Grease must stay in, and grinding dust out, at the joint between a bearing housing and its bolted cover. Design the seal for that joint.

All diameters are about the bearing's axis.
- The housing's face is 209 across, with a 160 bore chamfered by 1 mm.
- The cover is 210 across. Its spigot, 159.9 across, enters the bore by 10.25 from the cover's own face.
- The bearing's outer ring lies 10 below the housing's face. The spigot must not be drawn hard onto it.
- Three M10 screws pass through on a 186 circle, in 11 holes in the cover and 13.5 holes in the housing.

There is no pressure, only grease at workshop temperature. The joint is opened rarely, and a fitter should be able to lay the part by hand. 800 a year.

The thickness matters most, because it keeps the spigot off the bearing. The spigot would overlap the ring by 0.25, so 0.5 mm card leaves 0.25 of clearance and may lose half its thickness before they touch. With no pressure to hold, card is enough.

The outside is 208, so nothing shows past the 209 face. The bore is 162, the width of the housing's chamfered mouth, so no edge hangs into the bore.

Three 11 mm holes clear the M10 screws. They leave 6.5 of card on the inside and 5.5 on the outside. The housing's wider holes leave 1.25 of each unclamped, so 5.25 and 4.25 do the sealing, narrow but close beside the screw. The ring is laser-cut from sheet, which needs no die at this number.

The part in CadQuery (millimetres):

```python
"""Cover gasket."""

import cadquery as cq

LEAD_IN = 1
BEARING_D = 160
BOX_D = 210
COVER_PCD = 186
COVER_SCREWS = 3
COVER_HOLE = 11
GASKET_T = 0.5


result = (
    cq.Workplane("XY")
    .circle(BOX_D / 2 - LEAD_IN)
    .circle(BEARING_D / 2 + LEAD_IN)
    .extrude(GASKET_T / 2, both=True)
    .cut(
        cq.Workplane("XY")
        .polarArray(COVER_PCD / 2, 0, 360, COVER_SCREWS)
        .circle(COVER_HOLE / 2)
        .extrude(GASKET_T, both=True)
    )
)
```
